A plastic shelf in a laboratory instrument sags when cartridges are pressed into it. This part stiffens it from below.

- Datum: the shelf's underside, its middle, the cabinet's front plane.
- Shelf: polypropylene, 306.7 long between two walls, 12.7 thick, from depth 4 to 107. Load: 50 N by hand in the middle.
- M4 screws come down through the shelf at ±87.5, depth 40.
- Six 5 mm holes in the same row, at ±17.5, ±52.5 and ±122.5, must stay open.
- Nozzles with 12 mm collars hang at depth 78.
- Glass and plastic tubes pass beneath, their mouths 40 below the datum.
- Solvent drips. It is seen from the front.
- 150 a year.

Stiffness has to come from depth, and there are 40 mm before the tubes. An angle with an 18 mm front leg uses less than half of that and leaves 22 mm over the tube mouths.

In 1.21 mm aluminium the angle has a stiffness of 69,000 x 1,680 = 1.2e8 N mm². The shelf has 1,300 x 17,600 = 2.3e7. So the thin bar is five times as stiff as the thick plate, and it doesn't creep. It works between its two screws, over the middle 175 mm, where the bending is greatest.

The flat leg reaches from depth 5 to 50. That takes in the screw row and stops 22 mm short of the nozzles' collars. Clinch nuts in 5.4 mm holes receive the screws from above. The open holes are 6 mm, so they don't mask the shelf's 5 mm ones.

The bar is 304 mm long, clear of both walls, with its lower corners cut off by 9 mm. It is laser-cut, folded once and anodised.

The part in FreeCAD (millimetres):

```python
"""Shelf bar."""

import math

import FreeCAD as App
import Part
from FreeCAD import Vector

PANEL_T = 1.21
CLINCH_HOLE = {3: 4.2, 4: 5.4}
CHANNELS, CHANNEL_PITCH = 8, 35
CHANNEL_XS = [CHANNEL_PITCH * (k - (CHANNELS - 1) / 2) for k in range(CHANNELS)]
SPARE_Y = 40
SPARE_D = 5
BAR_SCREW_XS = (CHANNEL_XS[1], CHANNEL_XS[-2])
SPARE_XS = [x for x in CHANNEL_XS if x not in BAR_SCREW_XS]
BAR_W, BAR_YS, BAR_H = 304, (5, 50), 18
UP = Vector(0, 0, 1)


def holes(points, out, d, depth):
    """Holes in a face that looks along out."""
    return [Part.makeCylinder(d / 2, depth, p, -out) for p in points]


def bent(x, ys, h, t, r):
    """The section of a bent sheet, at x: a flat top across ys and a leg down to -h."""
    y0, y1 = ys
    ro = r + t
    yc, zc = y0 + ro, -ro  # centre of the bend

    def on_bend(radius):
        s = radius * math.sqrt(0.5)
        return Vector(x, yc - s, zc + s)

    leg_out = Vector(x, y0, -h)
    leg_in = Vector(x, y0 + t, -h)
    bend_out = Vector(x, y0, zc), Vector(x, yc, 0)
    bend_in = Vector(x, yc, -t), Vector(x, y0 + t, zc)
    tip_top = Vector(x, y1, 0)
    tip_under = Vector(x, y1, -t)
    edges = [
        Part.LineSegment(leg_out, bend_out[0]).toShape(),
        Part.Arc(bend_out[0], on_bend(ro), bend_out[1]).toShape(),
        Part.LineSegment(bend_out[1], tip_top).toShape(),
        Part.LineSegment(tip_top, tip_under).toShape(),
        Part.LineSegment(tip_under, bend_in[0]).toShape(),
        Part.Arc(bend_in[0], on_bend(r), bend_in[1]).toShape(),
        Part.LineSegment(bend_in[1], leg_in).toShape(),
        Part.LineSegment(leg_in, leg_out).toShape(),
    ]
    return Part.Face(Part.Wire(edges))


t = PANEL_T
bar = bent(-BAR_W / 2, BAR_YS, BAR_H, t, 1.5).extrude(Vector(BAR_W, 0, 0))

# lower corners of the leg
corners = [
    e for e in bar.Edges
    if abs(e.CenterOfMass.z + BAR_H) < 0.01 and abs(abs(e.CenterOfMass.x) - BAR_W / 2) < 0.01
]
bar = bar.makeChamfer(9, corners)

bar = bar.cut(
    holes([Vector(x, SPARE_Y, 0) for x in SPARE_XS], UP, SPARE_D + 1, t)
    + holes([Vector(x, SPARE_Y, 0) for x in BAR_SCREW_XS], UP, CLINCH_HOLE[4], t)
)

result = bar
Part.show(result)
```
